The palm of a left prosthetic hand holds four finger modules, a swinging thumb, a circuit board and a back cover; 100 a year, used dry and knocked often. The datum is the wrist face's centre: x toward the thumb, y toward the palm side, z up, in mm. Knuckles lie at (13.5, 8, 86), (-8.5, 1, 93), (-30.5, 2, 83) and (-52, 10, 75), splayed 4.5°, 0°, -4° and -6°. Each finger's shank is 13 wide and 8 deep and ends 28 below its knuckle. Two M2 screws, 9.2 apart and 21 below the knuckle (25 for the second), clamp it from the back through steel sleeves 3 across and 9 long. A knock brings 2.4 N m to a knuckle. The thumb's base, 11 wide and from z = 11 to 22.5, swings about an upright axis at (9, 11.5), from 26° to 116° off x; its hinge has an 8 x 9.5 barrel let into the wrist face. The wrist has a 12 mm pilot, a 9 mm cable bush and three M3 screws on a 10 mm radius. The whole may be 100 mm wide.

This shape has sockets at four angles, a hollow and a rounded skin. At 100 a year a print makes it in one piece without a mould, and PETG takes knocks without splintering. It stands on its wrist face, so the face that meets the wrist comes out flat.

PETG creeps under a tight screw. The holes behind each socket therefore take the steel sleeves, and screw, sleeve and shank clamp metal on metal. Each socket guides its shank on raised lands with 0.25 mm of room. Corners and mouth are relieved by 0.4 mm, where a print tends to be tight.

Walls round the hollow are 4 mm, but only about 1.2 mm at the lower corner, on the thumb's side, of the ring finger's socket and of the little finger's. The wrist floor is 6.5 mm, which leaves room for M3 inserts in holes 5.3 mm deep. Outside the sockets the skin is thinner: about 2 mm beside the index's shank, and only about 1 mm at the lower outer corner on the palm side of the little finger's. That is too thin for a hand that is knocked often. The model must get 1.5 mm more plastic on the hollow's side of the two 1.2 mm corners, and a pad 2 mm thick on the palm over the 1 mm one, which makes them about 2.7 and 3 mm. On a palm printed as drawn, look for cracks at these corners first after a knock. The hollow leaves a solid column round the thumb's axis, and the ends of the thumb's slot are its stops. The back is open, with a rebate for the cover, so that board and cables go in from there.

The model, in build123d:

```python
"""Palm chassis. The wrist face lies at z = 93 here, so each z is 93 more than in the brief; x and y are the same."""

import functools
import math
from build123d import *

SCREW_ROWS = (21, 25)  # depth of a finger's screws under its knuckle
FINGERS = {
    "index": (13.5, 8, 179, 4.5, 0, SCREW_ROWS[0]),
    "middle": (-8.5, 1, 186, 0, 0, SCREW_ROWS[1]),
    "ring": (-30.5, 2, 176, -4, 0, SCREW_ROWS[0]),
    "little": (-52, 10, 168, -6, 5, SCREW_ROWS[0]),
}
THUMB_PIVOT, THUMB_Z = (9, 11.5), 115
THUMB_ARM = 20  # from the swing axis to the knuckle
THUMB_SWING = 26
THUMB_RISE = 14
SWING_RANGE = (0, 90)
GUIDE_W = 4.4
SHANK_END, SHANK_BACK, SHANK_FRONT, SHANK_W = -28, -6, 2, 13
BASE_SCREW_Z = 4.6
BASE_SCREW_SEAT = -15
BASE_SLEEVE_L = SHANK_BACK - BASE_SCREW_SEAT
SOCKET_RELIEF, LAND_END, LAND_MARGIN = 0.4, -13.5, 1.5  # a shank slides in between lands; its socket's corners and mouth are relieved
SOCKET_PLAY = 0.25  # over the shank's width and over its depth
HUB_R, HUB_BOTTOM, HUB_TOP, HUB_PLAY = 5.5, -11, 0.5, 0.4
HINGE_D, HINGE_L, WING_R, WING_W = 8, 9.5, 7.5, 3  # barrel of the thumb's torque hinge
PIVOT_D = 4
PIVOT_L = 28
THUMB_CABLE_Y = -6.5
SLEEVE_D = 3
BARREL_R = 11.2
PALM_Z = 93
PALM_ROWS = [(PALM_Z, -35, 19.8, -20, 20.5, 0, 0, 0), (99, -38, 21.2, -20.4, 19, 0.3, 0, 2.5), (108, -43, 21.7, -20.5, 14, 1, 0, 7.5),
             (120, -50, 20.4, -20.2, 12, 2.5, 0, 7), (137, -60, 19.9, -18.6, 13, 5, 0.2, 3), (150, -64, 20.4, -16.8, 14, 6.5, 1.3, 0.5),
             (162, -65, 22, -15.2, 13, 7, 2.4, 0), (172, -64.5, 22, -13.4, 10, 7, 2.8, 0), (182, -63.5, 21.5, -11, 7, 7, 2.8, 0)]
PALM_FULLNESS, RIDGE_W = 3.5, 7
THENAR_X, THENAR_W = 14, 10
KNUCKLE_LINE = [(-67, 160), (-64.5, 165), (-59, 167.7), (-52, 168), (-45, 168.5), (-38, 172), (-30, 174), (-22, 174.2), (-15, 177), (-8, 179.3),
                (-2, 177.5), (3.5, 175.8), (10, 176), (17, 173.5), (21.5, 168), (24, 161)]
PALM_WALL, FLOOR_T = 4, 6.5
CAVITY_ROOF = [(22, 147), (3, 147), (-1, 154), (-17, 154), (-22, 144), (-39, 144), (-43, 137), (-66, 137)]
COVER_T = 2
SEAM = 0.25
LEDGE = 1.5
COVER_OUTLINE = [(-30, 102, 3.5), (10, 104, 5.5), (7.3, 140.4, 7), (-10, 90, 60), (-50.5, 134, 3.5)]
COVER_SCREWS = [(10, 141, -9.5, 30), (11.2, 103.5, -13.5, -45), (-50.5, 134, -8, 190)]  # x, z, y of the boss, the way to its wall
MAIN_Y, MAIN_T = -1.6, 1.6
MAIN_SCREWS = [(-36, 134.5), (-18.5, 104.5), (0, 138)]
FILM_TAIL = (5, 0.3, 5.5)
STUB_PILOT = 12
STUB_PILOT_H = 1.5
WRIST_HOLE = 9
STUB_SCREW_R, STUB_SCREW_ANGLES = 10, (114, 234, 354)
BOTTOM = (Align.CENTER, Align.CENTER, Align.MIN)
TOP = (Align.CENTER, Align.CENTER, Align.MAX)


def polar(radius, angle):
    return radius * math.cos(math.radians(angle)), radius * math.sin(math.radians(angle))


def contour(circles):
    """The face inside a taut band round (x, y, radius) circles, counter-clockwise. A negative radius is a hollow."""
    headings = [math.atan2(b[1] - a[1], b[0] - a[0]) + math.asin((a[2] - b[2]) / math.dist(a[:2], b[:2])) for a, b in zip(circles, circles[1:] + circles[:1])]
    touch = lambda c, heading: (c[0] + c[2] * math.sin(heading), c[1] - c[2] * math.cos(heading))
    edges = []
    for k, circle in enumerate(circles):
        before, after = headings[k - 1], headings[k]
        sweep = (after - before) % math.tau - math.tau * (circle[2] < 0)
        if circle[2]:
            edges.append(Edge.make_three_point_arc(*(touch(circle, before + sweep * t) for t in (0, 0.5, 1))))
        edges.append(Edge.make_line(touch(circle, after), touch(circles[(k + 1) % len(circles)], after)))
    return Face(Wire(edges))


def eased(rows, count):
    """Rows at even steps, on curves through the given rows that never overshoot them."""
    steps = [math.hypot(b[0] - a[0], max(abs(v - u) for u, v in zip(a[1:4], b[1:4]))) for a, b in zip(rows, rows[1:])]
    rates = [[(v - u) / h for u, v in zip(a, b)] for a, b, h in zip(rows, rows[1:], steps)]
    slopes = [rates[0], *([2 * p * q / (p + q) if p * q > 0 else 0 for p, q in zip(a, b)] for a, b in zip(rates, rates[1:])), rates[-1]]
    out = []
    for i in range(count):
        s, k = i * sum(steps) / (count - 1), 0
        while k < len(steps) - 1 and s > steps[k]:
            s, k = s - steps[k], k + 1
        t, h = s / steps[k], steps[k]
        out.append([(1 + 2 * t) * (1 - t) ** 2 * a + t * (1 - t) ** 2 * h * p + t * t * (3 - 2 * t) * b + t * t * (t - 1) * h * q
                    for a, b, p, q in zip(rows[k], rows[k + 1], slopes[k], slopes[k + 1])])
    return out


@functools.cache
def palm_body(wall=0):
    """The palm, lofted upward through arched sections with a ridge behind each knuckle; with a wall, what lies that far under its skin."""
    wires = []
    for z, left, right, back, front, arch, ridge, thenar in eased(PALM_ROWS, 13):
        left, right, back, front = left + 1.1 * wall, right - wall, back + wall, front - wall
        points = []
        for k in range(48):
            across, side = polar(1, 7.5 * k)
            x = (left + right) / 2 + (right - left) / 2 * across
            height = math.copysign(max(1 - abs(across) ** PALM_FULLNESS, 0) ** (1 / PALM_FULLNESS), side)
            ridges = ridge * sum(math.exp(-((x - finger[0]) / RIDGE_W) ** 2) for finger in FINGERS.values())
            swell = ridges if height < 0 else thenar * math.exp(-((x - THENAR_X) / THENAR_W) ** 2)
            points.append(Vector(x, (back + front) / 2 + ((front - back) / 2 + swell) * height + arch * across ** 2, z))
        slope = lambda k: (points[(k + 1) % 48] - points[k - 1]) / 2
        wires.append(Wire([Edge.make_spline([points[k % 48] for k in range(a, b + 1)], [slope(a), slope(b % 48)], parameters=list(range(a, b + 1)), scale=False)
                           for a, b in ((0, 12), (12, 24), (24, 36), (36, 48))]))
    return Solid.make_loft(wires)


THUMB_BASE = Pos(*THUMB_PIVOT, THUMB_Z) * Rot(0, 0, THUMB_SWING) * Pos(THUMB_ARM, 0, 0) * Rot(90, 0, 0)


def knuckle(digit):
    """The frame of a digit's base."""
    if digit == "thumb":
        return THUMB_BASE * Rot(0, 0, THUMB_RISE)
    x, y, z, splay = FINGERS[digit][:4]
    return Pos(x, y, z) * Rot(0, splay - 90, 0)


def facing_back(x, y, z):
    """A place in the palm whose Z points out through the back of the hand."""
    return Pos(x, y, z) * Rot(90, 0, 0)


def cover_outline(grown, corners=COVER_OUTLINE):
    return Plane.XZ * contour([(x, z, r + grown) for x, z, r in corners])


def hinge_outline():
    """Barrel of the thumb's torque hinge, with the wing that keys it in the palm."""
    with BuildSketch() as outline:
        Circle(HINGE_D / 2)
        Rectangle(WING_R, WING_W, align=(Align.MAX, Align.CENTER))
    return outline.sketch


@functools.cache
def shank_socket():
    """The room for a knuckle base and its cable. A land of each side wall and of the front wall guides the shank; its two screws draw it on their sleeves in the back wall."""
    length, depth, corner = -SHANK_END, SHANK_FRONT - SHANK_BACK, (Align.MIN, Align.MAX, Align.CENTER)
    land = lambda face, play: [(SHANK_END, face + play), (LAND_END, face + play), (LAND_END + 3 * SOCKET_RELIEF, face + SOCKET_RELIEF), (SHANK_END, face + SOCKET_RELIEF)]
    with BuildPart() as room:
        with Locations((SHANK_END, SHANK_FRONT + SOCKET_RELIEF, 0)):
            Box(length, depth + SOCKET_RELIEF, SHANK_W + 2 * SOCKET_RELIEF, align=corner)
        with BuildSketch():
            Polygon(*land(SHANK_FRONT, SOCKET_PLAY), align=None)
        extrude(amount=SHANK_W / 2 - LAND_MARGIN, both=True, mode=Mode.SUBTRACT)
        with BuildSketch(Plane.XZ.offset(depth / 2 - SHANK_FRONT)):
            Polygon(*land(SHANK_W / 2, SOCKET_PLAY / 2), align=None)
            mirror(about=Plane.XZ)
        extrude(amount=depth / 2 - LAND_MARGIN, both=True, mode=Mode.SUBTRACT)
        # The cable's way widens under the floor, where its tail must pass
        with Locations((SHANK_END - 8, SHANK_BACK + 1, 0)):
            Box(8 + length, 2.7, GUIDE_W, align=corner)
            Box(9, 2.7, FILM_TAIL[0] + 0.4, align=corner)
    return room.part


def base_screws(finger):
    return [knuckle(finger) * Pos(-FINGERS[finger][5], BASE_SCREW_SEAT, side * BASE_SCREW_Z) * Rot(90, 0, 0) for side in (1, -1)]


def cover_screws(out):
    return [facing_back(x, y - out, z) for x, z, y, way in COVER_SCREWS]


def main_screws(deep):
    return [facing_back(x, MAIN_Y + deep, z) for x, z in MAIN_SCREWS]


with BuildPart() as palm:
    add(palm_body())
    fillet(palm.faces().sort_by(Axis.Z)[0].edges(), 3)
    with BuildSketch(Plane.XZ):
        with BuildLine():
            Spline(*KNUCKLE_LINE)
            Polyline(KNUCKLE_LINE[-1], (KNUCKLE_LINE[-1][0], 0), (KNUCKLE_LINE[0][0], 0), KNUCKLE_LINE[0])
        make_face()
    extrude(amount=30, both=True, mode=Mode.INTERSECT)
    fillet(palm.faces().filter_by(GeomType.EXTRUSION)[0].edges(), 2.5)
    # Rebate for the back cover
    with BuildPart(mode=Mode.SUBTRACT):
        extrude(cover_outline(SEAM), 30)
        add(palm_body(COVER_T + 0.3), mode=Mode.SUBTRACT)
    # Room for the electronics, less the thumb's column and the bosses of cover and board
    with BuildPart(mode=Mode.SUBTRACT):
        add(palm_body(PALM_WALL))
        with BuildSketch(Plane.XZ):
            Polygon((CAVITY_ROOF[-1][0], PALM_Z + FLOOR_T), (CAVITY_ROOF[0][0], PALM_Z + FLOOR_T), *CAVITY_ROOF, align=None)
        extrude(amount=30, both=True, mode=Mode.INTERSECT)
        extrude(cover_outline(-LEDGE), 30)
        extrude(cover_outline(SEAM, COVER_OUTLINE[::4]), 30)  # no ledge along the steep edge
        with BuildSketch(Plane.XY.offset(PALM_Z)):
            add(contour([(*THUMB_PIVOT, 9.5), (20, 10, 7.5), (6, 20, 8)]))
        extrude(amount=38, mode=Mode.SUBTRACT)
        for x, z, y, way in COVER_SCREWS:
            with BuildSketch(facing_back(x, y, z) * Rot(0, 0, way)):
                with Locations((5, 0)):
                    SlotCenterToCenter(10, 6)
            extrude(amount=-6.5, mode=Mode.SUBTRACT)
        with Locations(*main_screws(MAIN_T)):
            Cylinder(3, 25, align=TOP, mode=Mode.SUBTRACT)
    with Locations(*cover_screws(0)):
        Cylinder(3.3, 10, align=BOTTOM, mode=Mode.SUBTRACT)
    with Locations(*cover_screws(0), *main_screws(MAIN_T)):
        Cylinder(1.5, 5.2, align=TOP, mode=Mode.SUBTRACT)
    # A socket, a cable way and two holes for screw sleeves for each finger, and room for its knuckle
    for name, (x, y, z, splay, bend, screws) in FINGERS.items():
        outward = {"index": -3, "little": 3}.get(name, 0)
        with BuildSketch(knuckle(name) * Pos(0, 0, outward)):
            add(contour([(0, 0, BARREL_R + 0.6), (20, -BARREL_R - 0.7, 0), (20, 20, 0), (-BARREL_R - 0.7, 20, 0)]))
        extrude(amount=11.6 + abs(outward), both=True, mode=Mode.SUBTRACT)
        with Locations(knuckle(name)):
            add(shank_socket(), mode=Mode.SUBTRACT)
        with Locations(*base_screws(name)):
            Cylinder(2.15, 15, align=BOTTOM, mode=Mode.SUBTRACT)
            Cylinder(SLEEVE_D / 2 + 0.1, BASE_SLEEVE_L + 1, align=TOP, mode=Mode.SUBTRACT)
    # Thumb: the slot whose ends stop its base, the way for its cable, and the seats of its hinge
    with BuildSketch(Pos(*THUMB_PIVOT, THUMB_Z + HUB_BOTTOM - HUB_PLAY)):
        add(contour([(0, 0, HUB_R), *[(*polar(22, THUMB_SWING + angle), HUB_R) for angle in SWING_RANGE]]))
        Circle(HUB_R + 0.4)
    extrude(amount=HUB_TOP - HUB_BOTTOM + 2 * HUB_PLAY, mode=Mode.SUBTRACT)
    with BuildSketch(Pos(*THUMB_PIVOT, THUMB_Z + THUMB_CABLE_Y)):
        add(contour([(0, 0, HUB_R - 0.2), (-10, -6.5, 4.7), (-2, -8, 3.5)]))
    extrude(amount=2.8, both=True, mode=Mode.SUBTRACT)
    with BuildSketch(Pos(*THUMB_PIVOT, PALM_Z)):
        add(hinge_outline())
        offset(amount=0.15)
    extrude(amount=HINGE_L, mode=Mode.SUBTRACT)
    with Locations((*THUMB_PIVOT, PALM_Z)):
        Cylinder(PIVOT_D / 2 + 0.12, PIVOT_L + 2, align=BOTTOM, mode=Mode.SUBTRACT)
    # Wrist face: pilot, cable hole and three inserts
    with Locations((0, 0, PALM_Z)):
        Cylinder(STUB_PILOT / 2 + 0.2, STUB_PILOT_H + 1.2, align=BOTTOM, mode=Mode.SUBTRACT)
        Cylinder(WRIST_HOLE / 2, FLOOR_T + 1, align=BOTTOM, mode=Mode.SUBTRACT)
        with Locations(*[polar(STUB_SCREW_R, a) for a in STUB_SCREW_ANGLES]):
            Cylinder(2, FLOOR_T - 1.2, align=BOTTOM, mode=Mode.SUBTRACT)

result = palm.part
```
